Four of these stand on the front wall of a welded steel box and hold the bracket for a robot's nose and camera head. They form a rectangle 100 mm wide and 60 mm high. The bracket's face lies 43.2 mm in front of the wall. Directly behind the bracket runs a plastic cover 3 mm thick with 15 mm holes, which must be held in place but not squeezed. An M8 stud comes through the bracket and reaches 9.2 mm beyond it. Together the four carry 20 kg, centred 130 mm in front of the wall, with shocks of 3 g. The box is tested under pressure, so its wall may not be pierced here. 240 a year.

A plain round post welded to the wall needs no hole in it, so the box stays tight. I turn it from 18 mm S235 bar, 43.2 mm long.

The last 3 mm are turned down to 14 mm. This spigot passes the cover's 15 mm hole and is as long as the cover is thick. The bracket therefore clamps on steel, and the shoulder behind keeps the cover in place without crushing it.

The M8 thread is blind and 20 mm deep, more than the stud needs, with 23 mm of solid bar behind it.

At 3 g the load is 590 N. Its moment of 77 N m over the 60 mm height pulls each upper post with at most 640 N. Its share of the weight, 147 N, bends the post by 6.4 N m at the wall, or 11 MPa.

The part in CadQuery (millimetres):

```python
"""Frame boss."""

import cadquery as cq

EDGE = 0.5
BOX_Y = (88, 440)
COVER_WALL = 3
NOSE_FRONT = -156
PLATE_T = 3.04
FRAME_T = 4.76
PILLAR = 90
FRAME_PILLAR = 100
PLATE_Y = NOSE_FRONT + COVER_WALL + PILLAR
FRAME_Y = PLATE_Y + PLATE_T + FRAME_PILLAR + FRAME_T

result = (
    cq.Workplane("XY")
    .circle(18 / 2)
    .extrude(BOX_Y[0] - FRAME_Y - COVER_WALL)
    .faces("|Z")
    .edges()
    .chamfer(EDGE)
    # Spigot through the cover wall
    .faces(">Z")
    .workplane()
    .circle(14 / 2)
    .extrude(COVER_WALL)
    # Blind hole from the spigot's end
    .faces(">Z")
    .workplane()
    .hole(8, 20)
    .faces(">Z")
    .edges()
    .chamfer(EDGE)
)
```
